- Function: joins the tops of two table legs across the short side, and keeps them upright and from twisting.
- Datum: the vertical mid-plane through both leg centres. The legs are 80 square, with 440 between their facing sides.
- Each leg offers two M8 screws, 20 either side of the mid-plane and 20 below the leg's top. They reach 18 into the rail and pull 9.4 kN each.
- By each screw, two plate tongues 7.6 wide enter the rail's end by 3, at 15.5 to 18 above and below the screw.
- Ceiling: nothing above the leg's top, as a board lies 2 over it. Inward, a sheet under the board starts 50 from the mid-plane.
- A 230 N sideways push on the board gives up to 46 N m at each end. The rail carries no board weight.
- 600 a year, for indoor use.

Two screws side by side at each end ask for a section with two threaded cores 40 apart. The 80 x 40 T-slot profile has them, and lying flat it matches the leg's width. Its top is then level with the leg's top, and its inner side is 10 short of the sheet under the board.

The pair of screws keeps each leg from turning about its own axis: the joint would open at one side only against 9,400 × (0.02 + 0.06) = 752 N m. Against the sideways push, the screws act 20 above the rail's lower edge: 2 × 9,400 × 0.02 = 376 N m before the end could lift, against 46.

The rail is anodised 6063-T6, sawn to 440. Its four core ends are tapped M8, 22 deep. Slots above and below each core take the plate tongues.

The part in FreeCAD (millimetres):

```python
"""Upper side rail, drawn along z about its middle: in use y points up, and x = 0 is the mid-plane through the legs."""

import math

import FreeCAD as App
import Part
from FreeCAD import Vector

WIDTH = 600
MODULE, PROFILE_R, EDGE_R = 40, 3, 0.8
SLOT, LIP, SLOT_DEPTH = 8.2, 4.5, 12.2
SLOT_INSIDE, SLOT_SIDE = 20, 7.5  # width under the lips, and the depth at which it narrows
CORE_BORE, WEB, CORNER_VOID = 6.8, 2.8, 5
LEG = 2 * MODULE
SIDE_RAIL = WIDTH - 2 * LEG
SCREW = 8
TAP_DEPTH = 22

across, high = 2, 1  # modules
length = SIDE_RAIL


def prism(corners):
    """A bar of the full length, from its section's corners as (x, y, radius)."""
    points = [Vector(x, y, -length / 2) for x, y, r in corners]
    arcs = []
    for i, (x, y, r) in enumerate(corners):
        p = points[i]
        u = (points[i - 1] - p).normalize()
        v = (points[(i + 1) % len(points)] - p).normalize()
        half = u.getAngle(v) / 2
        reach = r / math.tan(half)
        middle = p + (u + v).normalize() * (r / math.sin(half) - r)
        arcs.append((p + u * reach, middle, p + v * reach))
    edges = []
    for i, (start, middle, end) in enumerate(arcs):
        edges.append(Part.LineSegment(arcs[i - 1][2], start).toShape())
        edges.append(Part.Arc(start, middle, end).toShape())
    return Part.Face(Part.Wire(edges)).extrude(Vector(0, 0, length))


# The extruded section
w, h = across * MODULE, high * MODULE
floor = SLOT_INSIDE / 2 - (SLOT_DEPTH - SLOT_SIDE)
slot = [(floor, -SLOT_DEPTH), (SLOT_INSIDE / 2, -SLOT_SIDE), (SLOT_INSIDE / 2, -LIP), (SLOT / 2, -LIP), (SLOT / 2, 0)]
neck = (MODULE - SLOT_INSIDE) / 2 - WEB

outline = []
for turn, face, count in [(0, h / 2, across), (90, w / 2, high), (180, h / 2, across), (270, w / 2, high)]:
    side = [(count * MODULE / 2, face, PROFILE_R)]
    for i in range(count):
        middle = ((count - 1) / 2 - i) * MODULE
        side += [(middle + x, face + y, EDGE_R) for x, y in slot[::-1]]
        side += [(middle - x, face + y, EDGE_R) for x, y in slot]
    rotation = App.Rotation(Vector(0, 0, 1), turn)
    for x, y, r in side:
        p = rotation.multVec(Vector(x, y, 0))
        outline.append((p.x, p.y, r))

# the hollow between the cores
hollow = [(SLOT_DEPTH, h / 2 - SLOT_DEPTH - WEB / 2), (neck, h / 2 - SLOT_SIDE - WEB / 2), (neck, h / 2 - LIP)]
hollow += [(-x, y) for x, y in hollow[::-1]]
hollow += [(-x, -y) for x, y in hollow]
cuts = [prism([(x, y, EDGE_R) for x, y in hollow])]

a = CORNER_VOID / 2
for x in (CORNER_VOID - w / 2, w / 2 - CORNER_VOID):
    for y in (CORNER_VOID - h / 2, h / 2 - CORNER_VOID):
        cuts.append(prism([(x + i, y + j, EDGE_R) for i, j in [(-a, -a), (a, -a), (a, a), (-a, a)]]))

for i in range(across):
    x = (i - (across - 1) / 2) * MODULE
    cuts.append(Part.makeCylinder(CORE_BORE / 2, length, Vector(x, 0, -length / 2)))
    for z in (-length / 2, length / 2 - TAP_DEPTH):
        cuts.append(Part.makeCylinder(SCREW / 2, TAP_DEPTH, Vector(x, 0, z)))

bar = prism(outline)
for tool in cuts:
    bar = bar.cut(tool)

result = bar
Part.show(result)
```
